Screwed to the left arm of a coin-eating toy, this part locks the arm to its pivot rod, drives the link that opens the head, and ends the arms' upward travel. All sizes start from the pivot axis at the arm's inner face: the arm has 2.4 mm holes at 13.5 and 19.5 forward; the rod's 3 mm square end stops 1.5 from the arm; the link, with a 7.3 mm eye, runs 13.5 forward in the band 7.25 to 9.75 away; and the body wall, from 12.5 to 15 away, has a slot 7.6 wide curved at 13.5 radius, whose end is the stop. A child lifting the tray presses 128 N against that end, the arms need 0.5 of end play to the wall, the rod must be removable, and 20,000 are made a year.

Link and stop lie on the same 13.5 mm radius, so one peg can serve both: it passes through the link's eye and on into the wall's slot. At 7 mm it has 0.3 of play in the eye.

The stop load sizes it. 128 N acts 8.25 mm from the lever's face, and with a 3 mm core the peg sees 128 × 8.25 / 32.5 mm³ = 33 MPa, about half of what acetal takes. A 0.8 fillet eases the root. The bar behind it is 9 wide and 5.5 thick, so the 7 mm peg and sleeve stand within its edges.

Acetal also slides well in the wooden eye, and moulding forms peg, sleeve and square seat in one piece. The seat grips the rod over its last 2.5 mm, with a 1.8 hole in its floor for pushing the rod out. The sleeve ends 12 mm from the arm, which leaves the end play.

The model, in build123d:

```python
"""Link lever. The left one; its peg carries the link and meets the upper stop."""

from math import radians, tan
from build123d import *

PILOT_D = 1.8
T = 2.5
PLAY = 0.2
LEAD_IN = 0.4
WIDTH = 75
INSET = 3
WALL_X = WIDTH / 2 - INSET  # outer face of the side walls
DRAFT = 0.6
CORE_W = 3
LEVER_SLOT_W = 1.2
LEVER_WEB = 1.8
ARM_X = 47
LEVER_HOLES, LEVER_W, LEVER_T, END_PLAY = (-13.5, -19.5), 7, 5.5, 1
SQUARE = 3
SQUARE_R = 0.4
ROD_GRIP, SEAT_LAND, SEAT_FLOOR = 0.02, 2.5, 1.5  # a push fit over the last part of each seat
LINK_LEVER_W = 9
PEG_D = 7


def rod_square(play=0):
    """The section of the rod's ends, or of their seats."""
    with BuildSketch() as section:
        RectangleRounded(SQUARE + play, SQUARE + play, SQUARE_R + play / 2)
    return section.sketch


def lever_slot():
    """The room of the slot between a lever's screws, which keeps its walls even"""
    with BuildPart() as room:
        with BuildSketch():
            with Locations((sum(LEVER_HOLES) / 2, 0)):
                SlotOverall(LEVER_W - CORE_W, LEVER_SLOT_W, rotation=90)
        extrude(amount=LEVER_T - LEVER_WEB, taper=DRAFT)
    return room.part


width = LINK_LEVER_W
sleeve = PEG_D
peg = True

length, peg_end = ARM_X - WALL_X - END_PLAY / 2, ARM_X - WALL_X + T
with BuildPart() as body:
    with BuildSketch():
        SlotCenterPoint((LEVER_HOLES[1] / 2, 0), (0, 0), width)
    extrude(amount=LEVER_T, taper=DRAFT)
    with BuildSketch(Plane.XY.offset(LEVER_T)):
        Circle(sleeve / 2)
    extrude(amount=length - LEVER_T, taper=DRAFT)
    if peg:
        with BuildSketch(Plane((LEVER_HOLES[0], 0, LEVER_T))):
            Circle(PEG_D / 2)
        extrude(amount=peg_end - LEVER_T, taper=DRAFT)
        fillet(body.edges().group_by(Axis.Z)[-1], LEAD_IN)
    fillet(body.edges().filter_by_position(Axis.Z, LEVER_T, LEVER_T).filter_by(lambda edge: edge.is_closed), (width - sleeve) / 2 - PLAY)
    if peg:  # cored
        with BuildSketch(Plane((LEVER_HOLES[0], 0, peg_end))):
            Circle(CORE_W / 2)
        extrude(amount=LEVER_T - peg_end, taper=DRAFT, mode=Mode.SUBTRACT)
    with BuildSketch(Plane.XY.offset(LEVER_T)):  # keeps the walls even
        with Locations((LEVER_HOLES[0] / 2, 0)):
            SlotOverall(-LEVER_HOLES[0] - width - PLAY, CORE_W)
    extrude(amount=LEVER_WEB - LEVER_T, taper=DRAFT, mode=Mode.SUBTRACT)
    add(lever_slot(), mode=Mode.SUBTRACT)
    flare = 2 * (length - SEAT_FLOOR - SEAT_LAND) * tan(radians(DRAFT))
    seat = ((SEAT_FLOOR, -ROD_GRIP), (SEAT_FLOOR + SEAT_LAND, -ROD_GRIP), (length, flare - ROD_GRIP))
    loft([Pos(Z=z) * rod_square(play) for z, play in seat], ruled=True, mode=Mode.SUBTRACT)  # the rod's seat
    Hole(PILOT_D / 2)  # steadies the core pin, and lets the rod be pushed out
    with Locations(*[(x, 0) for x in LEVER_HOLES]):
        Hole(PILOT_D / 2)

result = body.part
```
